At the far end of a bench pipetting robot, a panel carries the mains inlet and two data sockets, which people plug and unplug by hand; 150 are needed a year. With x from the machine's centreline and heights from the bench, all three sit 41 mm high: the mains module at x = 72 (body 103.8 x 25.8 mm, snap catches 2 mm behind its flange), a D-sub at x = -28 (19.3 x 10.7 mm, screws 25 mm apart) and a network socket at x = -68 (19.6 x 17.6 mm, screws 32 mm apart). The floor plate's underside is 17.65 mm high, with M4 threads at x = ±110, 10 mm inside its rear edge, and the sockets' face stands 4 mm behind that edge. A rear rim lies flat on this face and is screwed on later, with M4 at x = 0 and -130, 54 mm high, when the inside is closed; a cover ends 84 mm up, and exposed metal must be earthed.

The mains module sets the sheet: its catches grip 2 mm behind the flange, so 1.9 mm steel leaves 0.1 mm of play while it is bare. Paint 0.05 mm thick on each face would use that up, so it must be masked on the cut edge and for 2 mm round this opening on the inside face, where the catches grip. Outside, the flange still stands on paint, which leaves 0.05 mm of play. Laser cutting makes all the openings in the flat, and one bend gives the shape, so 150 a year need no tool of their own.

- **Foot:** 24 mm deep, it lies under the floor plate on two screws. The inside bend radius of 1.9 mm begins 0.2 mm behind the plate's edge, so the foot lies flat.
- **Upright:** 290 mm wide and 77 mm high above the bench, 7 mm below the cover.
- **Openings:** 0.1 mm of room a side for the mains module, whose flange hides the edge, and 0.2 mm for the data sockets.
- **Rim fixings:** two 5.4 mm holes take clinch nuts, because nobody can hold a loose nut once the inside is closed.
- **Earth:** a 4 mm hole at x = 135 takes a pressed stud, flush outside so that the rim lies flat. The paint is masked there.

The part in FreeCAD (millimetres):

```python
"""Connector panel, where it sits in the machine.

x runs from the centreline to the right, seen from the machine's front; y runs to the back,
with the sockets' face at y = 921; z runs up from the bench.
"""

import math

import FreeCAD as App
import Part
from FreeCAD import Vector

X, Y, Z = Vector(1, 0, 0), Vector(0, 1, 0), Vector(0, 0, 1)
PLATE = 6.35


def grid(xs, ys, zs):
    """Every point of the given coordinates; each may be one number or several."""
    xs, ys, zs = [v if hasattr(v, "__iter__") else [v] for v in (xs, ys, zs)]
    return [Vector(x, y, z) for x in xs for y in ys for z in zs]


def pair(half, middle=0):
    return middle + half, middle - half


BACK = 921
FLOOR_Z = 24
UNDER = FLOOR_Z - PLATE
PANEL_SCREWS = grid(pair(110), BACK - 14, UNDER)
EAR_SCREWS = grid((0, -130), BACK, 54)
PANEL_T = 1.9
SOCKET_Z, INLET_X, AUX_X, NET_X = 41, 72, -28, -68
AUX, NET = (19.3, 10.7, 25), (19.6, 17.6, 32)  # body and hole spacing of the D-sub 9 and the RJ45
PANEL_EARTH = Vector(135, BACK - PANEL_T, 68)


def bent_sheet(xs, front, back, bottom, top, t, r):
    """A sheet with a flange to the front along its bottom; r is the outer radius of the bend."""
    x = min(xs)
    cy, cz = back - r, bottom + r

    def bend(radius):
        d = radius * math.sqrt(0.5)
        return Part.Arc(
            Vector(x, cy, cz - radius), Vector(x, cy + d, cz - d), Vector(x, cy + radius, cz)
        ).toShape()

    outer = [Vector(x, cy, bottom), Vector(x, back, cz)]
    inner = [Vector(x, cy, bottom + t), Vector(x, back - t, cz)]
    section = Part.Wire([
        Part.makeLine(Vector(x, front, bottom), outer[0]),
        bend(r),
        Part.makeLine(outer[1], Vector(x, back, top)),
        Part.makeLine(Vector(x, back, top), Vector(x, back - t, top)),
        Part.makeLine(Vector(x, back - t, top), inner[1]),
        bend(r - t),
        Part.makeLine(inner[0], Vector(x, front, bottom + t)),
        Part.makeLine(Vector(x, front, bottom + t), Vector(x, front, bottom)),
    ])
    return Part.Face(section).extrude(X * abs(xs[1] - xs[0]))


def block(xs, ys, zs):
    size = [abs(b - a) for a, b in (xs, ys, zs)]
    return Part.makeBox(*size, Vector(min(xs), min(ys), min(zs)))


def rods(points, way, d, length):
    return [Part.makeCylinder(d / 2, length, p, way) for p in points]


t = PANEL_T
panel = bent_sheet(pair(145), BACK - 24, BACK, UNDER - t, 77, t, 2 * t)

cuts = rods(PANEL_SCREWS, Z * -1, 4.5, t)
cuts += rods(EAR_SCREWS, Y * -1, 5.4, t)
cuts += rods([PANEL_EARTH], Y, 4, t)
for x, w, h in ((INLET_X, 104, 26), (AUX_X, 19.7, 11.1), (NET_X, 20, 18)):
    cuts.append(block(pair(w / 2, x), (BACK - t, BACK), pair(h / 2, SOCKET_Z)))
cuts += rods(grid((*pair(AUX[2] / 2, AUX_X), *pair(NET[2] / 2, NET_X)), BACK, SOCKET_Z), Y * -1, 3.2, t)

result = panel.cut(cuts)
Part.show(result)
```
